The first gear of a kitchen stirrer's reduction sits on the motor's round 4 mm steel shaft. It drives an acetal wheel with 54 teeth of module 0.5, 20° pressure angle and profile shift -0.3, at 17.25 mm between centres, and the ratio is 3.6 to 1. From the gearbox's underside, the wheel's teeth lie between 28.5 and 31.5 mm, the motor shaft ends at 28.5 and the motor's nose begins at 38. It turns at 3,000 rpm with at most 0.02 N m, in grease, on a shaft that gets hot from a motor near 110 °C. Yearly need: 3,000.

A ratio of 3.6 against 54 teeth means 15 teeth. So few would be undercut, so the profile is shifted out by 0.3, which matches the wheel's shift and keeps the centre distance.

The load is small: 0.02 N m at a pitch radius of 3.75 mm is 5.3 N. Heat settles the material. A plastic pinion would creep and lose its grip on the hot shaft, while brass holds a press fit, cuts quickly and runs well against acetal. The bore is reamed to 3.97 mm for 0.03 mm of interference, so no key or screw is needed, and 1.3 mm of metal is left under the teeth.

It is 6.5 mm long although the wheel is only 3 mm wide. The extra length grips the shaft, and 3 mm stay free below the motor's nose. It is turned and hobbed, with the teeth running right through.

The model, in FreeCAD:

```python
"""Motor pinion."""

from math import acos, cos, degrees, radians, sin, tan

import FreeCAD as App
import Part
from FreeCAD import Vector

PINION_TEETH, SHIFT, MODULES, BACKLASH = 15, 0.3, (0.5, 0.6, 0.8, 1), 0.12
PINION_Z = [(28.5, 35), (23, 28.5), (16.5, 23.5), (8, 17)]
PINION_BORE = 3.97


def toothed(module, teeth, shift, low, high):
    """A spur wheel with 20 degree involute teeth, the first on +x."""
    pitch = module * teeth / 2
    base, middle = pitch * cos(radians(20)), pitch + shift * module
    root, tip = middle - 1.25 * module, middle + module

    def involute(r):
        return degrees(tan(acos(base / r)) - acos(base / r))

    def flank(r, side, turn):
        half = (
            90 / teeth
            + degrees((shift * tan(radians(20)) - BACKLASH / 4) * module / pitch)
            + involute(pitch)
            - involute(max(r, base))
        )
        angle = radians(turn + side * half)
        return Vector(r * cos(angle), r * sin(angle), low)

    def line(a, b):
        return Part.LineSegment(a, b).toShape()

    def arc(a, b, c):
        return Part.Arc(a, b, c).toShape()

    start = max(root, base)
    edges = []
    for turn in (k * 360 / teeth for k in range(teeth)):
        edges.append(line(flank(root, 1, turn - 360 / teeth), flank(root, -1, turn)))
        if root < base:
            edges.append(line(flank(root, -1, turn), flank(base, -1, turn)))
        edges += [
            arc(flank(start, -1, turn), flank(middle, -1, turn), flank(tip, -1, turn)),
            line(flank(tip, -1, turn), flank(tip, 1, turn)),
            arc(flank(tip, 1, turn), flank(middle, 1, turn), flank(start, 1, turn)),
        ]
        if root < base:
            edges.append(line(flank(base, 1, turn), flank(root, 1, turn)))
    return Part.Face(Part.Wire(edges)).extrude(Vector(0, 0, high - low))


bore = PINION_BORE
pinion = 0

low, high = PINION_Z[pinion]
result = toothed(MODULES[pinion], PINION_TEETH, SHIFT, low, high).cut(
    Part.makeCylinder(bore / 2, high - low + 2, Vector(0, 0, low - 1))
)
Part.show(result)
```
